A drone's camera mount has a round circuit board on top where the aircraft's three leads plug in, and this part shields that board from fingers and grit. The board's top face and centre are the datum: the part sits on it in a recess 39 mm across and 1 mm deep, is held by M1.6 screws at 17.5 mm radius at 62, 166 and 305 degrees, and must leave straight ways for plugs at 15, 105 and 195 degrees, 11.9, 10.65 and 9.4 mm wide and 4.8 mm high. The connectors' mouths lie at 15 mm radius and must stay outside, where a finger reaches the catches; loads are those of handling, and 1,000 are made a year.

The connectors set the diameter: their mouths stand at 15 mm radius, so the dome's outside lies at 14.7 mm and each mouth stands at least 0.3 mm proud of it.

It is milled from 6061-T6 in two set-ups, hollow side and outside. The dome is 7.3 mm high with 1.1 mm walls, which leaves 6.2 mm over the board.

A flange 1 mm thick and 38.8 mm across fills the recess flush, with 0.1 mm of play all round, and takes the three screws in 1.8 mm holes. The plug ways are cut from the underside up, through flange and wall in one pass, so the cap drops straight over connectors that are already soldered. Above them 2.5 mm of dome remains as an unbroken ring.

The part in FreeCAD (millimetres):

```python
"""Socket cap."""

from math import cos, radians, sin
import FreeCAD as App
import Part
from FreeCAD import Vector

LEAD_IN = 0.3
CLEAR = {1.6: 1.8, 2: 2.2, 2.5: 2.7}
COVER_T = 1
SOCKET_R = 22.2
PORT_SEAT_R = 19.5
CAP_SCREW_R, CAP_SCREW_ANGLES = 17.5, (62, 166, 305)
CAP_R, CAP_H, CAP_WALL = 14.7, 7.3, 1.1
PORTS = {"power": (15, 6), "control": (105, 5), "Ethernet": (195, 4)}  # JST GH: angle and ways; the power plug is the widest, and enters no other socket
PORT_H = 4.8


def polar(radius, *angles):
    return [(radius * cos(radians(a)), radius * sin(radians(a))) for a in angles]


def section(points):
    """Half section of a turned piece, from (radius, z)."""
    corners = [Vector(r, 0, z) for r, z in points]
    return Part.Face(Part.makePolygon(corners + corners[:1]))


def holes(points, d, z0, z1):
    return [Part.makeCylinder(d / 2, abs(z1 - z0), Vector(x, y, min(z0, z1))) for x, y in points]


def port_width(ways):
    """Of the window for a JST GH socket."""
    return 1.25 * ways + 4.4


def port_ways():
    """The straight ways of the three JST GH plugs, through the cap's flange and wall."""
    boxes = []
    for angle, ways in PORTS.values():
        width = port_width(ways)
        box = Part.makeBox(SOCKET_R + 1, width, PORT_H, Vector(0, -width / 2, 0))
        boxes.append(box.rotated(Vector(0, 0, 0), Vector(0, 0, 1), angle))
    return boxes


cap = section([(CAP_R - CAP_WALL, 0), (PORT_SEAT_R - 0.1, 0), (PORT_SEAT_R - 0.1, COVER_T), (CAP_R, COVER_T), (CAP_R, CAP_H - LEAD_IN),
               (CAP_R - LEAD_IN, CAP_H), (0, CAP_H), (0, CAP_H - CAP_WALL), (CAP_R - CAP_WALL, CAP_H - CAP_WALL)]).revolve(Vector(0, 0, 0), Vector(0, 0, 1), 360)
for tool in port_ways() + holes(polar(CAP_SCREW_R, *CAP_SCREW_ANGLES), CLEAR[1.6], 0, COVER_T):
    cap = cap.cut(tool)

result = cap
Part.show(result)
```
